- Three in a row, 7,830 mm in all, guide the gliding cable chain of a gantry. All three are to be the same.
- The chain is 190 mm wide and 50 mm high. Its upper run glides 51 mm above its lower run and needs side guidance.
- Datum: one end and the middle line. Brackets lie under the floor at 350, 1,305 and 2,260 mm, with M6 threads 50 mm either side.
- In one tray, two plastic bars, 25 mm wide, lie 82 mm either side. Screws of 4.8 mm enter them from below at 455, 980, 1,505, 2,030 and 2,555 mm. They grow up to 4.5 mm from the middle screw.
- Filled chain: about 70 N per metre, both runs together.
- Coolant mist and chips.
- 90 a year.

The chain needs a floor and two walls, so one folded U does the whole job. It is laser-cut and bent from 2 mm galvanised sheet, which resists the coolant without painting.

An outside width of 200 mm leaves 196 inside, or 3 mm of play each side of the chain. The walls are 95 mm high. They guide the upper run over 42 of its 50 mm and stiffen the floor, so that 70 N per metre over the 955 mm between brackets hardly bends it.

Each tray is 2,610 mm long, which fits common 3 m sheet. Holes of 6.6 mm match the brackets.

For the plastic bars, the middle screws get round 5.5 mm holes. The other eight get slots that allow 6 mm each way, more than the 4.5 mm of growth. All trays are cut alike, and where there are no bars these openings drain coolant.

CAD program (build123d, mm):

```python
"""Tray."""

import math
from typing import NamedTuple
from build123d import *

TRAY_W, TRAY_H, TRAY_T, TRAY_L, TRAY_R = 200, 95, 2, 2610, 3
TRAY_Y = 20
TRAY_SEATS = (350, 1305, 2260)
TRAY_SCREW_X = 50
CHAIN_END = 80
ANCHOR_Y = TRAY_Y + 2 * TRAY_L + TRAY_SEATS[0]
GLIDE_X = 82
GLIDE_Y = ANCHOR_Y + CHAIN_END / 2 + 10
GLIDE_SCREW_Y = [55 + 525 * k for k in range(5)]
GLIDE_HOLE, GLIDE_SLOT = 5.5, 12  # the middle screw fixes a bar, and the others slide in slots as it grows with warmth
COARSE = {4: 0.7, 5: 0.8, 6: 1, 8: 1.25, 10: 1.5, 12: 1.75, 16: 2, 20: 2.5}
CLEARANCE = {6: 6.6, 8: 9, 10: 11, 12: 13.5, 16: 17.5}
Z = Vector(0, 0, 1)
ON_FLOOR = (Align.CENTER, Align.CENTER, Align.MIN)


class Bore(NamedTuple):
    """A hole: "plain", "tapped" or "reamed". A blind thread is drilled three pitches deeper."""
    kind: str
    d: float
    at: Vector
    along: Vector
    depth: float
    pitch: float = 0
    blind: bool = False


def through(kind, d, points, t, pitch=0):
    """Holes down through a plate of thickness t."""
    return [Bore(kind, d, Vector(x, y, t), -Z, t, pitch or COARSE.get(d, 0)) for x, y in points]


def cut_holes(holes):
    for hole in holes:
        with Locations(Plane(hole.at, z_dir=hole.along)):
            Cylinder(hole.d / 2, hole.depth, align=ON_FLOOR, mode=Mode.SUBTRACT)
            if hole.blind:
                core, floor = (hole.d - hole.pitch) / 2, hole.depth + 3 * hole.pitch
                Cylinder(core, floor, align=ON_FLOOR, mode=Mode.SUBTRACT)
                with Locations((0, 0, floor)):
                    Cone(core, 0, core * math.tan(math.radians(31)), align=ON_FLOOR, mode=Mode.SUBTRACT)


def folded_u(w, h, t, r):
    """The section of a sheet folded to a U, with its back on y = 0."""
    with BuildSketch() as section:
        Rectangle(w, h, align=(Align.CENTER, Align.MIN))
        fillet(section.vertices().group_by(Axis.Y)[0], r + t)
        with Locations((0, t)):
            RectangleRounded(w - 2 * t, 2 * h, r, align=(Align.CENTER, Align.MIN), mode=Mode.SUBTRACT)
    return section.sketch


TRAY_HOLES = [(x, y) for y in TRAY_SEATS for x in (-TRAY_SCREW_X, TRAY_SCREW_X)]
GLIDE_SCREWS = [(x, GLIDE_Y + y - TRAY_Y - 2 * TRAY_L) for x in (-GLIDE_X, GLIDE_X) for y in GLIDE_SCREW_Y]  # in the other two trays these holes drain
GLIDE_FIXED = GLIDE_SCREWS[len(GLIDE_SCREW_Y) // 2::len(GLIDE_SCREW_Y)]

with BuildPart() as part:
    extrude(Plane.XZ * folded_u(TRAY_W, TRAY_H, TRAY_T, TRAY_R), amount=-TRAY_L)
    cut_holes(through("plain", CLEARANCE[6], TRAY_HOLES, TRAY_T) + through("plain", GLIDE_HOLE, GLIDE_FIXED, TRAY_T))
    with BuildSketch(), Locations([screw for screw in GLIDE_SCREWS if screw not in GLIDE_FIXED]):
        SlotCenterToCenter(GLIDE_SLOT, GLIDE_HOLE, rotation=90)
    extrude(amount=TRAY_T, mode=Mode.SUBTRACT)

result = part.part
```
